Three middle stages of a toy's gearbox, each 3:1, are to share one gear design that turns freely on fixed 2 mm steel pins 10 mm apart. Each copy is driven by a 10-tooth pinion of module 0.5 and shift +0.35, and drives a 30-tooth gear of shift -0.35 that starts 2.4 mm above this gear's underside and is up to 2.8 mm wide; bosses under 4 mm across leave 5.5 mm of room along the pin. The slowest copy passes about 9 N to the last gear when the motor is at its limit, the fastest turns at 3,000 rpm, the box is greased but not sealed, and the yearly need is 600,000.

Using one part at all three stations means one mould and no sorting at assembly. I mould it in acetal, which slides on steel pins with little wear.

The large gear has 30 teeth and is 2 mm wide, which leaves 0.4 mm to the gear that overlaps it one level up. The pinion above has ten teeth, shifted +0.35 against undercut. It reaches 5.2 mm from the underside, just covering the widest gear it drives and leaving 0.3 mm of play along the pin. The worst tooth load is 9 N on 2.8 mm of width: 9 / (2.8 × 0.5 × 0.3) = 21 MPa, with 0.3 as the form factor.

The bore is 2.15 mm, for free running. The mould feeds the gear through its underside, 4 mm off the axis, where the neighbouring gear passes close below. The gate's scar therefore lies in a dimple 0.6 mm deep, which leaves 1.4 mm of web.

CAD program (CadQuery, mm):

```python
"""Compound gear."""

import math
import cadquery as cq

LEAD = 0.3
AXLE_D = 2
MODULE = 0.5
PINION_TEETH = 10
GEAR_TEETH = 30
SHIFT = 0.35
BACKLASH = 0.05
GEAR_W = 2
OUTPUT_W = 2.8
GEAR_STEP = 2.4
GATE_AT, DIMPLE_D, DIMPLE_H, DIMPLE_DRAFT = (0, 4), 2.4, 0.6, 10  # the scar of a gear's gate lies under its face
RUNNING_D = AXLE_D + 0.15


def polar(r, angle):
    return (r * math.cos(math.radians(angle)), r * math.sin(math.radians(angle)))


def tan(angle):
    return math.tan(math.radians(angle))


def post(at, tip, root, d, draft):
    """d across at its tip, and wider by its draft toward its root."""
    height = tip - root
    return (
        cq.Workplane("XY", origin=(*at, root))
        .circle(d / 2 + height * tan(draft))
        .extrude(height, taper=draft)
    )


def bore(depth, d):
    """A hole with a lead-in: a straight seat."""
    return (
        cq.Workplane("XZ")
        .polyline([(0, 0), (d / 2 + LEAD, 0), (d / 2, LEAD), (d / 2, depth), (0, depth)])
        .close()
        .revolve(360, (0, 0), (0, 1))
    )


def gear_outline(teeth, shift, phase=0.0):
    """Involute teeth of 20 degrees; with phase 0 a tooth points along X."""
    pitch, pressure = MODULE * teeth / 2, math.radians(20)
    base, tip, root = pitch * math.cos(pressure), pitch + MODULE * (1 + shift), pitch - MODULE * (1.25 - shift)
    thick = MODULE * (math.pi / 2 + 2 * shift * math.tan(pressure)) - BACKLASH

    def half(r):
        roll = math.acos(min(base / r, 1))
        return math.degrees(thick / (2 * pitch) + math.tan(pressure) - pressure - math.tan(roll) + roll)

    radii, step = [base, (base + tip) / 2, tip], 360 / teeth
    outline = cq.Workplane("XY").moveTo(*polar(root, step * phase - half(base)))
    for k in range(teeth):
        middle = step * (k + phase)
        rise, fall = ([polar(r, middle + s * half(r)) for r in radii] for s in (-1, 1))
        outline = (
            outline.lineTo(*rise[0])
            .threePointArc(rise[1], rise[2])
            .lineTo(*fall[2])
            .threePointArc(fall[1], fall[0])
            .lineTo(*polar(root, middle + half(base)))
            .lineTo(*polar(root, middle + step - half(base)))
        )
    return outline.close()


gear = (
    gear_outline(GEAR_TEETH, -SHIFT)
    .extrude(GEAR_W)
    .union(gear_outline(PINION_TEETH, SHIFT, 0.5).extrude(GEAR_STEP + OUTPUT_W))
    .cut(bore(GEAR_STEP + OUTPUT_W, RUNNING_D))
    .cut(post(GATE_AT, DIMPLE_H, 0, DIMPLE_D, DIMPLE_DRAFT))
)

result = gear
```
